The back of a robot's elbow housing is open for fitting a motor, and it needs a lid that keeps out grinding dust and coolant mist.

Seen from behind, with the forearm's axis as zero, the housing is a half circle of 90 mm radius below and straight-sided above, up to 128 mm, with 8 mm corners. Its wall is 10 mm wide and has M4 threads at (±85, 4), (±85, 66) and (±60, 123), and three at 85 mm radius: straight down and 45 degrees to either side. A 1 mm gasket lies between.

Three motor leads with plugs leave through the lid at (0, −40). Their split entry frame is 104 × 44 mm, with two M5 screws 92 apart, and the plugs need an opening of 80 × 30. An M6 earth stud, pressed into the lid, stands at (−50, 20) and takes its wire's terminal inside. The only load is a tug on the leads. 300 a year.

The lid follows the housing's outline, 180 mm wide and 218 high, so it covers the gasket and leaves no ledge for dust. It is laser-cut from 5052 aluminium sheet and painted; nothing needs bending.

The entry frame sets the thickness. Its screws thread straight into the lid, and 4 mm gives M5 five turns. A 2 mm sheet would give two and a half, or need loose nuts inside.

The window is 80 × 30 mm with 5 mm corners, and the M5 threads stand 46 mm to either side. The harness can be plugged and tested first, passed through, and then closed in by the split frame. Nine 4.5 mm holes follow the housing's threads, along the middle of the gasket's land. The earth stud has a 6 mm hole of its own. That hole, and the inner face under the terminal, are masked from the paint, which would otherwise insulate the lid from its earth wire.

The part in CadQuery (millimetres):

```python
"""Rear cover."""

import math
import cadquery as cq

CLEARANCE = {3: 3.4, 4: 4.5, 5: 5.5, 6: 6.6, 8: 9, 10: 11, 12: 13.5, 20: 22}
ENTRY_WINDOW = (80, 30)
ENTRY_BOLTS = [(-46, 0), (46, 0)]


def polar(radius, angle, centre=(0, 0)):
    return centre[0] + radius * math.cos(math.radians(angle)), centre[1] + radius * math.sin(math.radians(angle))


def shifted(points, centre):
    return [(a + centre[0], b + centre[1]) for a, b in points]


BARREL_D = 180
HOOD_TOP = 128
REAR_COVER_T = 4
REAR_BOLTS = [(side * 85, z) for side in (-1, 1) for z in (4, 66)] + [(side * 60, 123) for side in (-1, 1)] + [polar(85, a) for a in (-45, -90, -135)]
REAR_ENTRY = (0, -40)
REAR_EARTH = (-50, 20)


def hood_outline(inset, plane):
    """The housing's cross section, about the forearm's axis: half round below, square above."""
    r, top = BARREL_D / 2 - inset, HOOD_TOP - inset
    return (
        cq.Workplane(plane)
        .moveTo(-r, 0)
        .threePointArc((0, -r), (r, 0))
        .lineTo(r, top)
        .lineTo(-r, top)
        .close()
    )


window = (
    cq.Workplane("XY")
    .center(*REAR_ENTRY)
    .rect(*ENTRY_WINDOW)
    .extrude(REAR_COVER_T)
    .edges("|Z")
    .fillet(5)
)

result = (
    hood_outline(0, "XY")
    .extrude(REAR_COVER_T)
    .edges("|Z and >Y")
    .fillet(8)
    .cut(window)
    .faces(">Z")
    .workplane(origin=(0, 0, REAR_COVER_T))
    .pushPoints(REAR_BOLTS)
    .hole(CLEARANCE[4])
    # entry screws
    .pushPoints(shifted(ENTRY_BOLTS, REAR_ENTRY))
    .hole(5)
    # earth stud
    .pushPoints([REAR_EARTH])
    .hole(6)
)
```
